A motor controller's box should stand at a comfortable reading height over a training station's base. You design the upright; the two brackets that join it are given.

Datum: the base's top (z), and the upright's rear face, where both brackets bolt on.

- Foot bracket: two M4 screws, 20 apart, at z 25.
- Box bracket: two M4 screws, 20 apart, at z 104. The brackets are 40 and 36 wide.
- The box leans back 15 degrees. Its underside passes over the upright at z 125.5 above the rear face, and rises towards the front.
- Two 3 mm leads come down the front and need to be tied at about z 66.

A student may push the box backwards with 100 N at z 203. Number: 150 a year, with no special tooling.

Four screws and a cable tie, all on long faces, are what slot profile is for. The post is a length of 40 x 20 profile in 6063-T6, with two slots at 20 mm pitch in the rear face. They line up with both brackets, so nothing is drilled: M4 slot nuts slide in and set the heights. A slot in the front takes a twist-in tie mount for the leads.

The one special cut is the top. It is sawn at the box's 15 degrees, 127.5 high at the middle, so it runs parallel to the box's underside with about 0.6 mm between them. A square cut would have to stop at the height of the rear edge and leave a wedge-shaped gap in front.

The push bends the post most just above the foot bracket, about 50 mm up: 100 x 152 = 15,200 N mm. Even with a third of a solid bar's 2,670 mm³, that is only 17 MPa.

The part in CadQuery (millimetres):

```python
"""Controller post. It stands on the base at z = 0; y = 0 is its middle, and its rear face is y = 10."""

import cadquery as cq

CELL = 20
CELL_R = 1.5
CELL_CORE = 4.2
COLUMN_L = 127.5
BOX_LEAN = 15

# T-slot, open at y = 0 and running inwards along +y
slot = (
    cq.Workplane()
    .moveTo(0, 0)
    .lineTo(3.1, 0)
    .lineTo(3.1, 1.5)
    .lineTo(5.5, 1.5)
    .tangentArcPoint((6, 2), relative=False)
    .lineTo(6, 3)
    .lineTo(2.9, 6.1)
    .lineTo(0, 6.1)
    .mirrorY()
    .extrude(COLUMN_L + CELL)
)

# A chamber between two cells
void = (
    cq.Workplane()
    .polyline([
        (2.4, -8.2), (2.4, -6.6), (5.5, -3.5), (5.5, 3.5), (2.4, 6.6), (2.4, 8.2),
        (-2.4, 8.2), (-2.4, 6.6), (-5.5, 3.5), (-5.5, -3.5), (-2.4, -6.6), (-2.4, -8.2),
    ])
    .close()
    .extrude(COLUMN_L + CELL)
    .edges("|Z and (<Y or >Y)")
    .fillet(0.5)
)

post = cq.Workplane().rect(2 * CELL, CELL).extrude(COLUMN_L + CELL)
for x, y, angle in [
    (-CELL / 2, -CELL / 2, 0),
    (CELL / 2, -CELL / 2, 0),
    (CELL, 0, 90),
    (CELL / 2, CELL / 2, 180),
    (-CELL / 2, CELL / 2, 180),
    (-CELL, 0, -90),
]:
    post = post.cut(slot.rotate((0, 0, 0), (0, 0, 1), angle).translate((x, y, 0)))

# Slot mouths, then the outer corners
post = (
    post.edges("(|Z and (<X or >X or <Y or >Y)) exc ((<X or >X) and (<Y or >Y))")
    .fillet(0.5)
    .edges("|Z and (<X or >X) and (<Y or >Y)")
    .fillet(CELL_R)
)

post = (
    post.cut(void)
    .faces("<Z")
    .workplane(origin=(0, 0, 0))
    .pushPoints([(-CELL / 2, 0), (CELL / 2, 0)])
    .hole(CELL_CORE)
)

# The leaning top
above = (
    cq.Workplane("XY", origin=(0, 0, COLUMN_L))
    .transformed(rotate=(-BOX_LEAN, 0, 0))
    .rect(3 * CELL, 3 * CELL)
    .extrude(2 * CELL)
)

result = post.cut(above)
```
